This part lets the undriven front wheel of a 46 kg model truck turn on its fixed axle. We build 400 a year.

Measure outward from the shoulder on the axle. The journal is 8 mm across and ends 28.1 mm out. There an M4 screw with a 9 mm washer holds everything on, standing 3 mm proud. Bearings are stock 688, 8 × 16 × 5 mm.

The wheel has a 3 mm disc whose inner face must sit 13.5 mm out. The disc has a 28 mm centre hole and eight clearance holes for M2.5 × 8 screws on a 42 mm circle. The wheel's bore on either side of the disc is 50 mm. A 27.9 mm cap closes the outer end with six M2 screws on a 23 mm circle.

At full bump the wheel pushes up with 113 N. In a slide the ground adds 79 N sideways at 71 mm radius. Expect sand and dust.

The sideways push decides the bearing spacing. I put one 688 flush with the inner end and the other 23 mm further out, so 79 N at 71 mm becomes about 244 N on each. The wheel's middle, 15 mm out, falls between them.

The hub is turned from 6061-T6 and bored from both ends to 16 mm seats. The 13 mm bore left between them gives each outer ring a shoulder. The body runs on 4 mm past the outer bearing, which hides the 3 mm of screw head and washer under the cap. The inner end has no cap, so sand and dust reach the bearing there, and an open or metal-shielded 688 won't keep them out. So both bearings are 688-2RS, with a rubber seal on each side, and fit the same 8 × 16 × 5 mm seats. The seals rub on the inner rings, but that drag is too small to matter on a wheel of 71 mm radius.

A 27.9 mm spigot centres the wheel, so its screws only clamp. The flange is 48 mm across: it holds the 42 mm screw circle and still enters the wheel's 50 mm bore. At 6 mm thick it takes the 5 mm of thread that an M2.5 × 8 screw has left after the disc. The end wall, nearly 6 mm thick, has room for the cap's M2 threads.

The part in build123d (millimetres):

```python
"""Front hub."""

from functools import cache
from math import cos, radians, sin
from build123d import *

UP = (0, 0, 1)
REAR = (1, 0, 0)
PITCH = {1.6: 0.35, 2: 0.4, 2.5: 0.45, 3: 0.5, 4: 0.7, 5: 0.8, 8: 1.25}
LEAD_IN = 0.4
EASED = -LEAD_IN  # as the third number of a corner: chamfered
OUTER_WHEEL_Y = 157
WEB_T = 3
WHEEL_PILOT = 28
FRONT_PCD = 42
WHEEL_SCREWS = 8
HUB_Y, HUB_L, HUB_FLANGE_D, HUB_FLANGE_T, HUB_RECESS = 142, 32, 48, 6, 4
CAP_PCD = 23
BEARINGS = {"608": (8, 22, 7, 12.5), "688": (8, 16, 5, 10.6), "6800": (10, 19, 5, 12.9), "6802": (15, 24, 5, 17.9)}  # bore, outside, width, inner ring


def at(point, way=UP, x=None):
    return Location(Plane(origin=point, z_dir=way, x_dir=x))


def level(points, z, way=UP):
    return [at((x, y, z), way, REAR) for x, y in points]


def bolt_circle(pcd, count, start=0):
    return [(pcd / 2 * cos(radians(start + 360 * k / count)), pcd / 2 * sin(radians(start + 360 * k / count))) for k in range(count)]


def outline(points, plane=Plane.XY):
    """A polygon; a third number rounds that corner, or chamfers it if it is negative."""
    turn = sum(a[0] * b[1] - b[0] * a[1] for a, b in zip(points, [*points[1:], points[0]]))
    with BuildSketch(plane) as sketch:
        Polygon(*[p[:2] for p in (points if turn > 0 else points[::-1])], align=None)
        for p in points:
            if len(p) > 2:
                (fillet if p[2] > 0 else chamfer)(sketch.vertices().sort_by_distance((p[0], p[1], 0))[0], abs(p[2]))
    return sketch.sketch


def spun(points):
    """A turned section, as (diameter, z)."""
    return outline([(p[0] / 2, *p[1:]) for p in points], Plane.XZ)


def bore(places, d, depth):
    with Locations(*places):
        Cylinder(d / 2, depth, align=(Align.CENTER, Align.CENTER, Align.MAX), mode=Mode.SUBTRACT)


def tap(places, d, depth):
    """A blind thread, and the core hole that runs on under it."""
    bore(places, d, depth)
    bore(places, d - PITCH[d], depth + 2 * PITCH[d])


@cache
def make_front_hub():
    web, (_, race, w, _) = OUTER_WHEEL_Y - WEB_T / 2 - HUB_Y, BEARINGS["688"]  # 688-2RS: rubber seals against sand
    pilot, deep = WHEEL_PILOT - 0.1, HUB_L - HUB_RECESS - w
    with BuildPart() as hub:
        revolve(spun([(race, 0, EASED), (pilot, 0, EASED), (pilot, web - HUB_FLANGE_T), (HUB_FLANGE_D, web - HUB_FLANGE_T), (HUB_FLANGE_D, web), (pilot, web), (pilot, HUB_L, EASED),
                      (race, HUB_L, EASED), (race, deep), (race - 3, deep), (race - 3, w), (race, w)]), Axis.Z)
        bore(level(bolt_circle(FRONT_PCD, WHEEL_SCREWS), web), 2.5, HUB_FLANGE_T)
        tap(level(bolt_circle(CAP_PCD, 6), HUB_L), 2, 5)
    return hub.part


result = make_front_hub()
```
